This floor closes a toy quadcopter's round pod and carries its sensor board. Sizes are in mm, heights above ground, x and y from the pod's axis. The pod's rim is at 18.5, inner radius 16.3, with notches 4.8 wide on the diagonals up to 22. Bosses at (0, ±13.7) end at 19.7 and take 1.4 screws, necked to 1.0 under 2.7 heads; undone screws must stay with the cover. The board, 0.8 thick, has its underside at 16.45 and 1.6 holes at (11.8, 0) and (-12.2, -6.2). Its pins enter a socket over the last 2.5 of closing. Below it hang an infrared receiver, 5 across, on the axis, tip at 6.65, and an emitter, 3 across, at (-4.5, 4.5), which must not light it directly. A 7.5 wide USB socket on top faces -x. Rotors sweep everything beyond radius 10.9 below height 12. We need 200,000 a year.

The emitter and receiver sit side by side, so the cover itself has to be the light barrier. I mould it in black ABS, with 0.95 mm walls. A collar surrounds each optical part, and the emitter's collar runs on down as a chimney to height 6.2, which is 0.45 mm below the receiver's tip. The chimney reaches 8.9 mm from the axis and stays 2 mm clear of the rotors' sweep.

Four keys, 4.56 mm wide, enter the rim's notches 3.3 mm before the cover is home. The pins need only the last 2.5 mm, so they meet their socket already in line.

Each screw is driven once through a lip with a 1.2 mm hole. After that its 1.0 mm neck turns freely there, and the 1.4 mm thread can't fall back out.

Two 1.5 mm pegs pass through the board and are staked to 2.5 mm heads, which saves two screws.

The part in build123d (millimetres):

```python
"""Battery cover."""

import functools
import math
from build123d import *

ARM_ANGLE = 45
RING_WALL = 0.9
COVER_THICK = 0.95
DRAFT = 1
SEAM_Z = 29.8  # a seam higher up the pod, from which the boards' heights are worked out
TUB_R = 17.4
TUB_BOTTOM_Z = 18.5
TUB_BORE_R = 16.3
TUB_NOTCH_WIDE, TUB_NOTCH_Z = 4.8, 22
COVER_SCREW_Y = 13.7
COVER_BOSS_Z = 19.7
CELL_SWELL = 1
COVER_R, COVER_FLOOR_R, COVER_LAND, UNDER_BOARD = 16.9, 13.6, 0.5, 0.7
SPOUT_WIDE = 19.7  # the dish widens under the USB socket and the link
KEY_PLAY, KEY_LEAD = 0.12, 0.6  # four keys find the tub's notches before the link's pins meet their socket
WELL_D, WELL_Z, KEEPER_D, KEEPER_THICK = 3.1, 16.7, 1.2, 0.4  # a screw is driven through the keeper's lip once; then its neck turns free, and it can't fall out
STAKES_AT = [(11.8, 0), (-12.2, -6.2)]
STAKE_D = 1.5
STAKE_HEAD = (2.5, 0.45)
OPTIC_PLAY, COLLAR_Z, CHIMNEY_Z = 0.12, 13.3, 6.2  # the emitter's chimney ends below the blades and the receiver
CLEAR_D = 1.6
CELL_SIZE = (20, 22, 10)
PAD_SIZE = (16, 16, 0.5)
LED_D = 3
LED_FLANGE = (3.8, 1)
LED_LEG = 0.5
LED_PITCH = 2.54
DOWN_LED_R = 6.3
DOWN_LED_WAY = 135
RECEIVER_D = 5
RECEIVER_FLANGE = (5.8, 1)
RECEIVER_PITCH = 1.27
OPTIC_STAND = 1.2
BOARD_THICK = 0.8
BOARD_TOP_Z = SEAM_Z - LED_LEG / 2  # of another board, above the battery; the cover's own board is SENSOR
BOARD_Z = BOARD_TOP_Z - BOARD_THICK
SENSOR_NOSE = (-16.4, 9.4)
CELL_Z = BOARD_Z - PAD_SIZE[2] - CELL_SIZE[2]
SENSOR_TOP_Z = CELL_Z - CELL_SWELL
SENSOR_Z = SENSOR_TOP_Z - BOARD_THICK
COVER_FLOOR_Z = SENSOR_Z - UNDER_BOARD
COVER_Z = COVER_FLOOR_Z - COVER_THICK
OPTIC_Z = SENSOR_Z - OPTIC_STAND
ON_FLOOR = (Align.CENTER, Align.CENTER, Align.MIN)


def slope(degrees):
    return math.tan(math.radians(degrees))


def polar(radius, degrees):
    return radius * math.cos(math.radians(degrees)), radius * math.sin(math.radians(degrees))


def block(along, wide, heights):
    """A box from along[0] to along[1] on X, centred across, between two heights."""
    with BuildPart() as box:
        with Locations((sum(along) / 2, 0, heights[0])):
            Box(along[1] - along[0], wide, heights[1] - heights[0], align=ON_FLOOR)
    return box.part


def wedge(along, wide, root_z, tip_z, draft=DRAFT):
    """A block with those sizes at its root, drafted toward its tip."""
    with BuildPart() as box:
        with BuildSketch(Plane.XY.offset(root_z)):
            with Locations((sum(along) / 2, 0)):
                Rectangle(along[1] - along[0], wide)
        with BuildSketch(Plane.XY.offset(tip_z)):
            less = 2 * abs(tip_z - root_z) * slope(draft)
            with Locations((sum(along) / 2, 0)):
                Rectangle(along[1] - along[0] - less, wide - less)
        loft(ruled=True)
    return box.part


def pin(at, diameter, root_z, tip_z, draft=0.5):
    """An upright round with that diameter at its root, drafted toward its tip."""
    root, tip = diameter / 2, diameter / 2 - abs(tip_z - root_z) * slope(draft)
    with BuildPart() as cone:
        with Locations((*at, min(root_z, tip_z))):
            if draft:
                Cone(*((root, tip) if tip_z > root_z else (tip, root)), abs(tip_z - root_z), align=ON_FLOOR)
            else:
                Cylinder(root, abs(tip_z - root_z), align=ON_FLOOR)
    return cone.part


def prism(along, corners):
    """An outline of (across, height) corners, drawn out from along[0] to along[1] on X."""
    with BuildPart() as bar:
        with BuildSketch(Plane.YZ.offset(along[0])):
            Polygon(*corners, align=None)
        extrude(amount=along[1] - along[0], dir=(1, 0, 0))
    return bar.part


def fourfold(shape, start=0):
    """Four copies of a feature that lies along +X, a quarter turn apart about the pod's axis, the first turned by start."""
    return [shape.rotate(Axis.Z, start + 90 * k) for k in range(4)]


def down_led_at():
    return polar(DOWN_LED_R, DOWN_LED_WAY)


@functools.cache
def dish(inset):
    """The cover's outside, or inset within it: a round dish, and the spout on -X."""
    lean = math.atan2(COVER_R - COVER_FLOOR_R, TUB_BOTTOM_Z - COVER_LAND - COVER_Z)
    side = lambda z: (COVER_FLOOR_R + (z - COVER_Z) * math.tan(lean) - inset / math.cos(lean), z)
    low, knee = COVER_Z + inset, side(TUB_BOTTOM_Z - COVER_LAND)
    with BuildPart() as spout:
        add(pin((0, 0), 2 * (TUB_R - 0.15 - inset), TUB_BOTTOM_Z, low, DRAFT))
        add(wedge((-TUB_R - 1, -COVER_FLOOR_R / 2), SPOUT_WIDE - 2 * inset, TUB_BOTTOM_Z, low), mode=Mode.INTERSECT)
    with BuildPart() as body:
        with BuildSketch(Plane.XZ):
            Polygon((0, low), side(low), knee, (knee[0] + 0.02, TUB_BOTTOM_Z), (0, TUB_BOTTOM_Z), align=None)
        revolve(axis=Axis.Z)
        add(spout.part)
    return body.part


def optic_seats():
    """(place, lens, flange, span of the legs, way of the feet) of the receiver, on the axis, and of the downward emitter."""
    return [((0, 0), RECEIVER_D, RECEIVER_FLANGE, 2 * RECEIVER_PITCH + 1, 0), (down_led_at(), LED_D, LED_FLANGE, LED_PITCH + 1, 180)]


@functools.cache
def cover_bores():
    """What the cover's inner mould half forms right through it."""
    (receiver, receiver_d, *_), (emitter, emitter_d, *_) = optic_seats()
    bores = [pin(receiver, receiver_d + 2 * OPTIC_PLAY, SENSOR_Z, COLLAR_Z), pin(emitter, emitter_d + 2.5 * OPTIC_PLAY, SENSOR_Z, CHIMNEY_Z)]
    bores += [pin(at, flange[0] + 2 * OPTIC_PLAY, SENSOR_Z, OPTIC_Z - flange[1] - 0.05, 0) for at, _, flange, _, _ in optic_seats()]
    bores += [pin((0, side * COVER_SCREW_Y), KEEPER_D, WELL_Z, TUB_BOTTOM_Z, 0) for side in (1, -1)]
    return bores + [block((-TUB_R - 1, 1.5 - TUB_R + COVER_THICK), SENSOR_NOSE[1] + 0.3, (SENSOR_Z, TUB_BOTTOM_Z))]


def cover_wells():
    """The screws' heads lie in these, under the keepers."""
    return [pin((0, side * COVER_SCREW_Y), WELL_D, WELL_Z, COVER_Z, -DRAFT) for side in (1, -1)]


@functools.cache
def cover_as_moulded():
    """Black, so that no infrared passes it: the dish, its keys, the screws' keepers, and the seats and pegs for the sensor board."""
    with BuildPart() as key:
        wide = TUB_NOTCH_WIDE - 2 * KEY_PLAY
        add(wedge((TUB_BORE_R - 0.55, TUB_BORE_R + 0.4), wide, TUB_BOTTOM_Z, TUB_NOTCH_Z - 0.2, DRAFT))
        add(prism((0, TUB_R), [(-wide / 2, TUB_BOTTOM_Z), (wide / 2, TUB_BOTTOM_Z), (wide / 2 - 0.12, TUB_NOTCH_Z - 0.2 - KEY_LEAD), (wide / 2 - KEY_LEAD, TUB_NOTCH_Z),
                               (KEY_LEAD - wide / 2, TUB_NOTCH_Z), (0.12 - wide / 2, TUB_NOTCH_Z - 0.2 - KEY_LEAD)]), mode=Mode.INTERSECT)
    with BuildPart() as cover:
        add(dish(0))
        add(dish(COVER_THICK), mode=Mode.SUBTRACT)
        add(fourfold(key.part, ARM_ANGLE))
        for side in (1, -1):
            at = (0, side * COVER_SCREW_Y)
            add(pin(at, WELL_D + 2 * COVER_THICK, COVER_Z, WELL_Z + COVER_THICK, DRAFT) & dish(COVER_THICK / 2))
            add(pin(at, CLEAR_D + 2 * COVER_THICK, WELL_Z, COVER_BOSS_Z, DRAFT))
            add(pin(at, CLEAR_D, COVER_BOSS_Z, WELL_Z + KEEPER_THICK, 0), mode=Mode.SUBTRACT)
        # A collar round each optical part reaches up to the board, open only where its feet leave, on opposite sides
        for at, _, flange, legs, way in optic_seats():
            add(pin(at, flange[0] + 2 * (OPTIC_PLAY + RING_WALL), SENSOR_Z, COLLAR_Z, 0.5))
            add(block((0, flange[0]), legs, (COVER_FLOOR_Z, SENSOR_Z)).rotate(Axis.Z, way).moved(Pos(*at)), mode=Mode.SUBTRACT)
        add(pin(down_led_at(), LED_D + 2 * (OPTIC_PLAY + COVER_THICK), COLLAR_Z, CHIMNEY_Z, 0.7))
        add(cover_bores() + cover_wells(), mode=Mode.SUBTRACT)
        head_as_peg = STAKE_HEAD[1] * (STAKE_HEAD[0] / STAKE_D) ** 2
        for at in STAKES_AT:
            add(pin(at, STAKE_HEAD[0] + 0.3, COVER_FLOOR_Z, SENSOR_Z, 3))
            add(pin(at, STAKE_D, SENSOR_Z, SENSOR_TOP_Z + head_as_peg, 0))
    return cover.part


@functools.cache
def make_battery_cover():
    """Floor of the pod, with the sensor board's two pegs staked over"""
    with BuildPart() as cover:
        add(cover_as_moulded())
        for at in STAKES_AT:
            add(pin(at, STAKE_HEAD[0], SENSOR_TOP_Z, COVER_BOSS_Z, 0), mode=Mode.SUBTRACT)
            add(pin(at, STAKE_HEAD[0], SENSOR_TOP_Z, SENSOR_TOP_Z + STAKE_HEAD[1], 0))
    return cover.part


result = make_battery_cover()
```
